- Table for a force-feedback steering wheel in a simulator. x right, y forward; the rider sits toward -y.
- Two 38.1 posts at x = ±64 support it from below; their level ends run from y = 610 to 540.
- Wheel base on top: foot 170 wide, y = 440 to 560. Two M6 screws at (±62, 475), with clamp blocks 30 x 70 underneath.
- Three 4 mm cables rise at (0, 520).
- A screen prop lies on top from y = 685 forward, with M6 threads at (±26, 705), screwed from below under 18 mm washers. It needs 2.5 of adjustment each way.
- The rider may lean on the wheel: 300 N down at y = 383.
- The rider's knees are close to the rear corners.
- Indoors; 80 a year.

All the neighbours meet it on one level, so a flat laser-cut plate is enough: S235, 4.76 thick, welded to the posts.

The leaning rider sets the thickness. From the posts' ends at y = 540 the lever is 157, so 300 N makes 47 N m. The plate is 300 wide there, with a section modulus of 300 x 4.76² / 6 = 1,133 mm³, and sees 42 MPa.

It runs from y = 440, the rear of the wheel's foot, to 740, past the prop's screws. From 570 on it narrows to 80, since beyond the posts only the prop is left to hold. All corners have a radius of 30, for the knees.

The prop's holes are 11 wide, which gives an M6 screw its 2.5 each way under the washer. The wheel's screws get 6.6, and the cables a 22 mm hole.

CAD program (CadQuery, mm):

```python
"""Wheel shelf."""

import cadquery as cq

PLATE = 4.76
CLEAR = {3: 3.4, 4: 4.5, 5: 5.5, 6: 6.6, 8: 9.0}
REACH_HOLE = 22  # for the three cables
VESA_HOLE = 11
STAY_SCREW_AT = (26, 705)
SHELF = [(40, 740), (150, 570), (150, 440)]
WHEEL_SCREWS = [(x, 475) for x in (-62, 62)]


def both_sides(half):
    """An outline from its right half."""
    return [*half, *[(-a, b) for a, b in reversed(half)]]


WHEEL_LEAD_Y = 520

shelf = (
    cq.Workplane("XY")
    .polyline(both_sides(SHELF[::-1]))
    .close()
    .extrude(PLATE)
    .edges("|Z")
    .fillet(30)
    .faces(">Z")
    .workplane(origin=(0, 0, PLATE))
    .pushPoints(WHEEL_SCREWS)
    .hole(CLEAR[6])
    .pushPoints(both_sides([STAY_SCREW_AT]))
    .hole(VESA_HOLE)
    .pushPoints([(0, WHEEL_LEAD_Y)])
    .hole(REACH_HOLE)
)

result = shelf
```
